Sixteen M3 countersunk screws hold each of three wrist connections of a welding robot. They sit radially in a neck of 79 mm diameter and 11 mm length, 5.3 mm from its end, with heads 6 mm across that lie 0.3 mm deep in countersinks 6.6 mm across at the mouth. Cover them against dust, oil and spatter with something that a service man can take off and refit without tools. On one side a 2.3 mm plastic ring lies against the neck's shoulder. On the other, the last 2 mm of the neck runs inside the next housing, which turns and must not be touched. The cover may be parked on that housing, 86 mm across at its widest, while the screws go in. Three to a robot makes 1,500 a year.

A closed rubber band 7.6 mm wide reaches over the heads and leaves 0.3 mm to the moving part. Beside a 2.3 mm plastic ring there is room for only 6.4 mm of band, from 2.3 to 8.7 mm from the neck's end. Countersinks in the middle of 5.3 mm reach from 2.0 to 8.6 mm, so a slit of up to 0.3 mm at each screw would let in dust and oil.

The band therefore needs two changes to its neighbours. I ask the designers of the neck and of the part inside it to move the screw holes and their threads to 6.1 mm from the neck's end, and the plastic ring's designer to thin it to 1.1 mm. The countersinks then reach from 2.8 to 9.4 mm and the band from 2.3 to 9.9 mm, so it bears on 0.5 mm of neck on both sides of each. With the 2.3 mm ring it would not fit.

It holds by its own stretch. The bore is moulded at 77.4 mm and sits on 79, about 2% larger, so it needs no glue or clip. To clear the screws it rolls back over the 86 mm housing, an 11% stretch that rubber takes easily and recovers from.

NBR stands the oil and grease of a workshop. The section is a plain rectangle, 3.3 mm thick, with the two outer edges chamfered by 0.4 mm. Compression moulding suits a simple ring at this volume.

The model, in FreeCAD:

```python
"""Small band."""

import math
import FreeCAD as App
import Part
from FreeCAD import Vector

SMALL_PORT = dict(r=42, length=11, neck_r=39.5)
DUST_RING_W = {"Large": 2.3, "Small": 1.1}  # the small one is thin, so that its band covers the countersinks
NECK_OVERLAP = 2  # the neck runs this far into the next housing, as a labyrinth
BAND_GAP = 0.3
BAND_STRETCH = 0.02


def broken(points):
    """The corners of an outline; a point with a third value is chamfered by that much."""
    corners = []
    for before, here, after in zip([points[-1], *points], points, [*points[1:], points[0]]):
        if len(here) == 2:
            corners.append(tuple(here))
            continue
        for other in (before, after):
            share = here[2] / math.dist(here[:2], other[:2])
            corners.append(tuple(a + (b - a) * share for a, b in zip(here[:2], other[:2])))
    return corners


def section(points):
    """The half section (r, z) of a round piece."""
    corners = [Vector(r, 0, z) for r, z in broken(points)]
    return Part.Face(Part.makePolygon(corners + [corners[0]]))


def band_profile(port, start, end):
    bore = round(port["neck_r"] * (1 - BAND_STRETCH) - 0.05, 1)
    return [(bore, start), (port["r"], start, 0.4), (port["r"], end, 0.4), (bore, end)]


profile = band_profile(SMALL_PORT, DUST_RING_W["Small"] - SMALL_PORT["length"], -NECK_OVERLAP - BAND_GAP)

result = section(profile).revolve(Vector(0, 0, 0), Vector(0, 0, 1), 360)
Part.show(result)
```
